Wet glass rovings leave a resin bath and must stay apart until they reach the payout eye. The part that separates them fixes to the bath's end wall at two tapped M4 holes, 70 mm apart. Take the line through these holes as zero: the wall ends 16 mm above it, and the rovings pass 74 mm above it. There are two of them, about 2 mm thick and 45 mm apart, but users also try other lanes in steps of 7.5 mm, up to 30 mm either side of the middle. Each pushes sideways with about 5 N. Threading should need no free fibre end. Resin sets on everything here and is cleaned off with solvent. Six a year.

To thread a roving without its end, the guide has to be open at the top, so I make a comb instead of a row of eyelets. Nine slots at 7.5 mm pitch cover every lane from −30 to +30 mm. Each is 3 mm wide for a 2 mm roving and leaves teeth of 4.5 mm.

The slots are 36 mm deep. A roving runs 19 mm above the slot's round bottom and 17 mm below the tips, so it can bob without jumping out or rubbing at the bottom.

The blank is 100 × 105 mm, laser-cut from 2 mm 304 sheet, which stands the solvent. Five newtons on a tooth ask nothing more. What matters is the edge: a raw laser edge would cut glass filaments, so the slots are polished where the fibre runs. Two 4.5 mm holes, 14 mm above the lower edge, take the screws.

CAD program (build123d, mm):

```python
"""Comb. y = 0 is its lower edge, 14 mm below the brief's zero line through the screw holes."""

from build123d import *

STANDING = (Align.CENTER, Align.MIN)
CLEAR = {3: 3.4, 4: 4.5, 5: 5.5, 6: 6.6, 8: 9, 10: 11, 12: 13.5, 16: 17.5, 20: 22}  # ISO 273
COMB = (100, 105, 2)
COMB_SLOTS = 9
COMB_SLOT = (3, 36)
COMB_SCREWS = [(-35, 14), (35, 14)]

with BuildPart() as comb:
    with BuildSketch():
        RectangleRounded(*COMB[:2], 4, align=STANDING)
        with Locations((0, COMB[1])), GridLocations(2.5 * COMB_SLOT[0], 1, COMB_SLOTS, 1):
            SlotOverall(2 * COMB_SLOT[1], COMB_SLOT[0], 90, mode=Mode.SUBTRACT)
    extrude(amount=COMB[2])
    with Locations(*COMB_SCREWS):
        Hole(CLEAR[4] / 2)

result = comb.part
```
